One end of a belt-driven slide in a vending kiosk needs a part that joins beam, motor and wall; 200 a year. From the centre of the beam's end face (x outwards, y rearwards, z up, in mm), the beam is a tube 25 deep and 40 high with 3 walls, and an M4 screw enters through a 5.5 hole in its underside at x = −9; its far end is held alike. The wall's face is at y = 15, with M5 threads at x = 12 and 44, z = −14. The pulley, 16 across, turns about a y axis at x = 28, z = 20. Its 10 wide belt is centred on y = 0; one run passes inside the beam, the other above it. The motor stands in front, its face 17 from the belt's centre, with a 22 pilot and four M3 threads, 6 deep, on a 31 square. The belt pulls with up to 150 N, and fitters must be able to level the beam and tension the belt by 1 mm.

Four neighbours meet here at right angles, and the pulley must line up with the belt, so I mill one block from 6061 bar rather than fold and weld a bracket. Without its plug it measures 56 × 32 × 64 mm, and it is anodised black.

The plug, 16 mm long and 18.6 wide, enters the beam's 19 mm inside with 0.2 mm to spare on each side and takes the M4 screw.

From the front a 22.4 mm bore locates the motor's pilot and lets the pulley pass. It is 26 mm deep and leaves 6 mm of floor. M3 × 30 screws come from the back, with heads sunk so that the block lies flat on the wall; 4 mm of thread enters the motor. A slot of 13.8 × 24 mm lets both belt runs in, with 1.9 mm beside the belt.

The wall bolts are M5 in 7 mm holes. That gives the 1 mm each way on the wall for levelling and tension. For tension the M4 screw must be slack too: in the beam's 5.5 mm hole it lets this block draw out by 0.75 mm, and the far end gives as much again, so the belt gets its 1 mm. With the M4 screws tight again, friction under the washers then holds the setting.

The model, in CadQuery:

```python
"""Motor end block. The centre of the beam's end face is (0, 325, 500), and outwards is -x; y runs rearwards and z up."""

import cadquery as cq

CLEAR = {3: 3.4, 4: 4.5, 5: 5.5, 6: 6.6, 8: 9}  # clearance holes, by thread
BULKHEAD_Y = 340
RAIL_Y = 325
RAIL_Z = 500
BEAM = (25, 40, 3)
END_L, END_Y, END_Z, END_BOLTS, END_BOLT_Z, PLUG_L = 56, (308, BULKHEAD_Y), (478, 542), (12, 44), 486, 18
END_HOLE = 7
BELT_SLOT_L, MOTOR_SEAT = END_L / 2 + 10, (22.4, 26)
PULLEY_Z = 520
NEMA = [(x, y) for x in (-15.5, 15.5) for y in (-15.5, 15.5)]  # NEMA 17 face, with a pilot of 22

axle, low = -END_L / 2, RAIL_Z - BEAM[1] / 2 + BEAM[2] + 0.2

plug = (
    cq.Workplane("XY", origin=(0, RAIL_Y, low))
    .box(PLUG_L - 2, BEAM[0] - 2 * BEAM[2] - 0.4, 14, centered=(False, True, False))
    .copyWorkplane(cq.Workplane("XY", origin=(PLUG_L / 2, RAIL_Y, low + 14)))
    .hole(4)
)

belt_slot = cq.Sketch().rect(13.8, 24).vertices().fillet(5.5)

result = (
    cq.Workplane("XY", origin=(-END_L, END_Y[0], END_Z[0]))
    .box(END_L, END_Y[1] - END_Y[0], END_Z[1] - END_Z[0], centered=False)
    .edges("|Y and <X")
    .fillet(6)
    .union(plug)
    .copyWorkplane(cq.Workplane("YZ", origin=(0, RAIL_Y, PULLEY_Z)))
    .placeSketch(belt_slot)
    .cutBlind(-BELT_SLOT_L)
    .copyWorkplane(cq.Workplane("XZ", origin=(0, END_Y[0], END_BOLT_Z)))
    .pushPoints([(-x, 0) for x in END_BOLTS])
    .hole(END_HOLE)
    .copyWorkplane(cq.Workplane("XZ", origin=(axle, END_Y[0], PULLEY_Z)))
    .hole(*MOTOR_SEAT)
    .copyWorkplane(cq.Workplane("ZX", origin=(axle, END_Y[1], PULLEY_Z)))
    .pushPoints(NEMA)
    .cboreHole(CLEAR[3], 6.5, 6)
)
```
